On a 1.5 litre swing-top glass jar, this part ties the closure to the neck. It carries the latch lever in front (−x) and the lid's hinge behind. Datum: the jar's axis and the upper flank of the neck groove. Positions apply with the jar shut and loaded.

- Groove: root radius 46.35 mm, width 2.8 mm, under a bead of 50 mm radius that the part must pass. Glass strays by 1 %.
- Lever: 2.5 mm pins pointing inward, tips 13 mm apart, on cranks 21.5 mm apart inside. Axis at x −55.5, 2.8 mm up. Peak pull 250 N upward.
- Lid hooks: 2.5 mm wire, 3.1 mm inside, centred at y ±12. Axis at x 59.5, 0.3 mm up. Pull 135 N upward.
- A link, 33.7 × 3.5 mm inside, slips on from behind and must stay at x 51.3.
- The part must yield springily, to absorb glass errors.
- Boiling water, brine, vinegar.
- 500,000 a year.

One piece has to snap over a bead, hold two pivots and act as a spring, so I bend it from 2.5 mm stainless spring wire 301 on a CNC wire former.

The hoop is open at the rear, so it can spread. Its inner radius of 46.75 mm leaves 0.4 mm to the groove's root, which a neck 1 % over size uses up.

In front, two legs end in upright eyes, 3.1 mm inside for the 2.5 mm pins. Each eye is bent 30 degrees beyond its half turn, to shut on the pin, and a bridge joins the two. The legs stand at y ±9, which leaves 0.5 mm to the lever's cranks.

Behind, the legs splay by 4 degrees so that the link can't slide back. They turn inward as 9 mm pins that reach 4.7 mm past the hooks' centres.

Front and rear legs are drawn flexed by 9 and 8 degrees: that is the preload. At the glass edge a front leg sees 125 N × 7.3 mm / 1.53 mm³ ≈ 600 MPa, against 1,300 MPa proof.

CAD program (CadQuery, mm):

```python
"""Neck ring. The origin is on the jar's axis, level with the hoop's wire centre: 1.25 mm below the groove's upper flank."""

from math import cos, radians, sin, sqrt, tan
import cadquery as cq

WIRE, BEND_R, END_CHAMFER = 2.5, 3, 0.3
NECK_RING_R, NECK_RING_Z = 48, 191
EYE_ROOT_X, EYE_X, EYE_Y, EYE_R = 50, 55.5, 9, 2.8
EYE_NIP = 30  # beyond the half turn: it shuts the eye on the lever's pin
HINGE_ROOT_X, HINGE_X, WAIST_Y = 48.5, 59.5, 15.5
HINGE_SPLAY, HINGE_PIN = 4, 9  # the legs widen toward the pins, and so hold the link against the neck
EYE_FLEX = 9
HINGE_FLEX = 8
EYE_RISE = (EYE_X - EYE_ROOT_X) * tan(radians(EYE_FLEX)) + EYE_R / cos(radians(EYE_FLEX))
HINGE_SLOPE = tan(radians(HINGE_FLEX)) / cos(radians(HINGE_SPLAY))
HINGE_Z = NECK_RING_Z + (HINGE_X - HINGE_ROOT_X) * HINGE_SLOPE


def half_hoop(radius, front_y, rear_y, rear_splay=0):
    """Half a hoop between the two bends that lead out into its legs: front bend, hoop, rear bend."""
    bends = []
    for way, y, splay in ((-1, front_y, 0), (1, rear_y, radians(rear_splay))):
        centre = cq.Vector(way * sqrt((radius + BEND_R) ** 2 - (y + BEND_R) ** 2), y + BEND_R, 0)
        root = centre + cq.Vector(sin(splay), -cos(splay), 0) * BEND_R
        end = centre * (radius / (radius + BEND_R))
        tangent = cq.Vector(-way * cos(splay), -way * sin(splay), 0)
        bends.append(cq.Edge.makeTangentArc(root, tangent, end))
    front, rear = bends
    hoop = cq.Edge.makeThreePointArc(front.endPoint(), cq.Vector(0, radius, 0), rear.endPoint())
    return front, hoop, rear


def tilted(angle):
    """The upward unit vector, turned about the Y axis."""
    return cq.Vector(sin(radians(angle)), 0, cos(radians(angle)))


def curl(centre, radius, start, angle):
    """An arc about an axis along Y, from a start angle measured from the vertical."""
    return cq.Edge.makeThreePointArc(
        *(centre + tilted(start + a) * radius for a in (0, angle / 2, angle))
    )


def hinge_leg(x, z=0):
    """A point on the neck ring's splayed rear leg."""
    splay = radians(HINGE_SPLAY)
    waist_x = sqrt((NECK_RING_R + BEND_R) ** 2 - (WAIST_Y + BEND_R) ** 2)
    return cq.Vector(x, WAIST_Y + BEND_R - BEND_R / cos(splay) + (x - waist_x) * tan(splay), z)


def neck_ring_path():
    corner = hinge_leg(HINGE_X, HINGE_Z - NECK_RING_Z)
    front, hoop, rear = half_hoop(NECK_RING_R, EYE_Y, WAIST_Y, HINGE_SPLAY)
    hinge = cq.Wire.makePolygon(
        [corner - cq.Vector(0, HINGE_PIN, 0), corner, hinge_leg(HINGE_ROOT_X), rear.startPoint()]
    ).fillet(BEND_R)

    eye_centre = cq.Vector(-EYE_X, EYE_Y, EYE_RISE)
    eye = curl(eye_centre, EYE_R, EYE_FLEX + 180, 180)
    nip = curl(eye_centre + tilted(EYE_FLEX) * (EYE_R - BEND_R), BEND_R, EYE_FLEX, EYE_NIP)
    front_leg = cq.Wire.makePolygon(
        [front.startPoint(), cq.Vector(-EYE_ROOT_X, EYE_Y, 0), eye.startPoint()]
    ).fillet(BEND_R)

    nip_end, nip_tangent = nip.endPoint(), tilted(EYE_FLEX + EYE_NIP + 90)
    bridge_end = nip_end + (nip_tangent + cq.Vector(0, -1, 0)) * EYE_R
    turn = cq.Edge.makeTangentArc(nip_end, nip_tangent, bridge_end)
    bridge = cq.Edge.makeLine(bridge_end, cq.Vector(bridge_end.x, -bridge_end.y, bridge_end.z))

    side = [*hinge.Edges(), rear, hoop, front, *front_leg.Edges(), eye, nip, turn]
    return cq.Wire.assembleEdges([*side, bridge, *(e.mirror("XZ") for e in reversed(side))])


path = neck_ring_path()
diameter = WIRE

result = (
    cq.Workplane("XZ", origin=path.startPoint().toTuple())
    .circle(diameter / 2)
    .sweep(path)
    .faces("%PLANE")
    .edges()
    .chamfer(END_CHAMFER)
)
```
